- Holds a robot joint's motor behind its reduction gear, and ties both to the arm's housing. 240 a year.
- Datum: the gear's rear face, z = 0; z runs rearward.
- Gear: fixed ring 155 mm across. Twelve M8 screws on 140 mm, at 15° and every 30°, come from a rear cover at z = 60. Its 109.96 mm spigot reaches into the case to z = 57, and centres the shaft's rear bearing.
- Housing: shoulder at z = 8, 11 mm thick, bored to 155 mm, and 196 mm clear in front. Sixteen M6 screws come from behind on 174 mm, at 10° and every 20° except 90° and 270°; a 6 mm dowel sits at 90°.
- M6 output screws, with 10 mm heads, and their driver pass forward through 15 mm ways on 180 mm, at 0° and every 20°.
- Inside: shaft seal 45 x 52 x 4 from z = 0.5; bearing 45 x 58 x 7 from z = 6; stator 110 mm across, z = 15 to 55, with leads rearward at −30°.
- Torque 1,100 Nm; motor heat.

Seal, bearing, stator, gear and housing must share one axis. A single 6061-T6 turning with drilled holes gives that, and leads the stator's heat to the housing.

- **Flange:** 190 mm across and 16 mm thick, seated against the housing's shoulder. Its sixteen M6 threads hold 16 × 10 kN × 0.15 × 0.087 m = 2,090 Nm by friction.
- **Front recess:** 8 mm deep and 155 mm across, to centre the gear's fixed ring.
- **Notches:** eighteen, 15 mm wide, open the flange's rim to the drivers.
- **Body:** 154.92 mm across, so it slides through the housing's bore. Twelve 9 mm holes run its full length for the M8 screws.
- **Bearing seat:** 57.98 mm, a light press. The seal's seat opens to the front and ends on a 1 mm shoulder, so the seal can go in after the shaft.
- **Leads:** a 14 mm slot at the rear lets them out within the body's diameter.

CAD program (CadQuery, mm):

```python
"""Shoulder motor case. Here z = 0 is the face of the link that the joint turns; the gear's rear face, the brief's datum, lies at z = 67."""

from math import cos, radians, sin
import cadquery as cq

CLEARANCE = {3: 3.4, 4: 4.5, 5: 5.5, 6: 6.6, 8: 9, 10: 11, 12: 13.5, 16: 18}
WIDE_FIT = 0.08  # of a motor case's pilot
GRIP = 0.02  # interference of a bearing's seat; half of it on a journal. The rotor bearings' C3 clearance takes it up
LEAD = 0.5  # lead-in chamfer

d = 204  # housing
rib = (75, 86)  # faces of the inner flange
gear_d = 190
out = (180, 6, 18)  # output bolt circle, thread, count
access = 15  # way for the output screws and their driver, through inner flange and motor case
mount = 174  # circle of the housing screws, their dowel and the keeper screws
ring = (155, 140, 8)  # circular spline: diameter, bolt circle, thread
spline_z = 67
lip = 8
bearing = (45, 58, 7)
stator = (110, 64, 40)  # outside, bore, length
dowel = (6, 16)
lead_way = 14  # width of the motor leads' slot

front_bearing_z = spline_z + 6
floor_z = front_bearing_z + bearing[2]
stator_z = floor_z + 2
rear_bearing_z = stator_z + stator[2] + 2
case_z = rear_bearing_z + 3
half_pitch = 180 / out[2]
lug_angle = 90
dowel_angle = lug_angle  # the motor case's dowel stands under a side lug
iron_z = stator_z + stator[2] * 7 / 8  # the end winding starts here

SHAFT_SEAL, SEAL_SINK, SEAL_STOP = (3.5, 4), 0.5, 1  # section of a rotor shaft's seal, how far it is sunk, and the shoulder that it stops on
RING_SCREWS = 12
LEAD_ANGLE = -30


def outline(*points, on="XY"):
    """A polygon; a third number chamfers that corner."""
    corners = []
    for before, point, after in zip(points[-1:] + points[:-1], points, points[1:] + points[:1]):
        here = cq.Vector(*point[:2])
        if len(point) > 2:
            corners += [here + (cq.Vector(*other[:2]) - here).normalized() * point[2] for other in (before, after)]
        else:
            corners.append(here)
    return cq.Workplane(on).polyline(corners).close()


def turn(*points):
    """Revolves a half section of (radius, z) corners about z."""
    return outline(*points, on="XZ").revolve(360, (0, 0, 0), (0, 1, 0))


def on_mount(angle):
    return (mount / 2 * cos(radians(angle)), mount / 2 * sin(radians(angle)))


def housing_screws():
    """One between each two access holes, unless a side lug stands over it."""
    angles = [(2 * k + 1) * half_pitch for k in range(out[2])]
    return [on_mount(angle) for angle in angles if angle not in (lug_angle, 360 - lug_angle)]


def lead_slot(inner, z0, z1):
    """The motor leads' way to the rear: from that radius out through the rim."""
    return (
        cq.Workplane("XY", origin=(0, 0, z0))
        .center((inner + d / 2) / 2, 0)
        .slot2D(d / 2 - inner + lead_way, lead_way)
        .extrude(z1 - z0)
        .rotate((0, 0, 0), (0, 0, 1), LEAD_ANGLE)
    )


journal, seat = bearing[0], bearing[1] - GRIP
front, body = spline_z - lip, (ring[0] - WIDE_FIT) / 2
seal, stop_z = journal / 2 + SHAFT_SEAL[0], spline_z + SEAL_SINK + SHAFT_SEAL[1]

piece = turn(
    (seal, spline_z, LEAD), (ring[0] / 2, spline_z), (ring[0] / 2, front, LEAD), (gear_d / 2, front, LEAD), (gear_d / 2, rib[0], LEAD),
    (body, rib[0]), (body, case_z, LEAD), (stator[0] / 2, case_z, LEAD), (stator[0] / 2, stator_z), (stator[0] / 2 - 2, stator_z),
    (stator[0] / 2 - 2, floor_z), (seat / 2, floor_z, LEAD), (seat / 2, front_bearing_z), (seal, front_bearing_z),
    (seal - SEAL_STOP, front_bearing_z - LEAD), (seal - SEAL_STOP, stop_z), (seal, stop_z),
)
piece = piece.cut(
    cq.Workplane("XY", origin=(0, 0, spline_z))
    .polarArray(ring[1] / 2, 15, 360, RING_SCREWS)
    .circle(CLEARANCE[ring[2]] / 2)
    .extrude(case_z - spline_z)
)

flange = cq.Workplane("XY", origin=(0, 0, front))
depth = rib[0] - front
piece = piece.cut(flange.pushPoints(housing_screws()).circle(out[1] / 2).extrude(depth))
piece = piece.cut(
    cq.Workplane("XY", origin=(0, 0, front)).pushPoints([on_mount(dowel_angle)]).circle(dowel[0] / 2).extrude(depth)
)
piece = piece.cut(  # notches over the output screws
    cq.Workplane("XY", origin=(0, 0, front))
    .polarArray((out[0] + access) / 2, 0, 360, out[2])
    .slot2D(2 * access, access)
    .extrude(depth)
)
piece = piece.cut(lead_slot(stator[0] / 2 - lead_way / 2, iron_z - 1, case_z))

result = piece
```
